- Equipment tray in a dry underwater hull, near a compass.
- Datum: aft face of the front web, on the centreline; x aft.
- Two rails, 12 mm wide, at y = ±83, x = 0 to 456, with M4 threads at x = 30, 230 and 430. The next web is at x = 462.
- On top, with M3 screws: attitude unit at x = 54, holes ±26 by ±14; computer at x = 224, holes ±69 by ±66; radio at x = 364, holes ±44 by ±48. Together 1.1 kg.
- Below: four brass weights of 1.93 kg and 1.5 kg of trim plates. Each weight hangs on two M5 screws, put in from below at y = ±40. The weights must shift along the tray in 32 mm steps, x = 46 to 398, with the equipment left in place.
- A 3 mm lead rises past the tray at x = 446, y = −28.
- Bore round it: radius 107, centred 15.5 above the rails. The collars narrow it to radius 99 at both ends, x = 0 to 22 and 440 to 462.
- 12 a year.

With so many holes, the tray is laser cut from flat 5052 sheet, then drilled and tapped in a jig. Aluminium leaves the compass alone.

The weights must move without disturbing what stands above, so their screws come from below into threads in the tray itself. Twelve pairs of M5 holes, 32 mm apart, give the stations. That sets the thickness: 6 mm holds seven turns of M5.

Bending doesn't matter. Half of the hanging 9.2 kg, 45 N, acts 43 mm from the rail's screws. Over the full length that makes less than 1 MPa.

The tray is 454 mm long. It starts 2 mm behind the front web and ends with the rails. At 178 mm wide it covers them fully and stays inside the bore. Each end has a notch 20 mm deep and 76 mm wide; the lead rises through the aft one. Six plain holes take the M4 screws.

CAD program (CadQuery, mm):

```python
"""Tray 2.

The part's origin is the middle of its front edge, on the underside, 2 mm aft of the front web.
The x values in the tables count from the vehicle's nose; the front web's aft face is at 426 there.
"""

import cadquery as cq

JOINTS = (422, 892)
WEB_T = 8
RAIL_Y = 83
RAIL_GAP = 6  # to the next web, which carries the rail by its pin
TRAY_T, TRAY_HALF = 6, 89
TRAY_NOTCH = (20, 76)  # cable way at each end, length and width
TRAY_SCREWS = (456, 656, 856)
WEIGHT_HOLES = 80
WEIGHT_STATIONS = range(472, 825, 32)
FOOT_L = 12
UNITS = {  # x, y, (length, width), side of the feet
    "Attitude unit": (480, 0, (40, 40), "x"),
    "Radio": (790, 0, (100, 84), "y"),
    "Computer": (650, 0, (150, 120), "y"),
}
CLEARANCE = {4: 4.5}


def unit_feet(size, feet):
    """Screw holes of a bought box, about its own middle."""
    length, width = size
    x, y = (length / 2 + FOOT_L / 2, width / 2 - 6) if feet == "x" else (length / 2 - 6, width / 2 + FOOT_L / 2)
    return [(sx * x, sy * y) for sx in (-1, 1) for sy in (-1, 1)]


unit_screws = [(x + dx, y + dy) for x, y, size, feet in UNITS.values() for dx, dy in unit_feet(size, feet)]
weight_screws = [(x, side * WEIGHT_HOLES / 2) for x in WEIGHT_STATIONS for side in (-1, 1)]
tray_screws = [(x, y) for x in TRAY_SCREWS for y in (-RAIL_Y, RAIL_Y)]

start = JOINTS[0] + WEB_T / 2 + 2
end = JOINTS[1] - WEB_T / 2 - RAIL_GAP

notch = (
    cq.Workplane("XY")
    .box(2 * TRAY_NOTCH[0], TRAY_NOTCH[1], TRAY_T, centered=(True, True, False))
    .edges("|Z")
    .fillet(6)
)

tray = (
    cq.Workplane("XY")
    .box(end - start, 2 * TRAY_HALF, TRAY_T, centered=(False, True, False))
    .edges("|Z")
    .fillet(4)
    .cut(notch)
    .cut(notch.translate((end - start, 0, 0)))
    .faces(">Z")
    .workplane(origin=(-start, 0, 0))
    .pushPoints(unit_screws)
    .hole(3)
    .pushPoints(weight_screws)
    .hole(5)
    .pushPoints(tray_screws)
    .hole(CLEARANCE[4])
)

result = tray
```
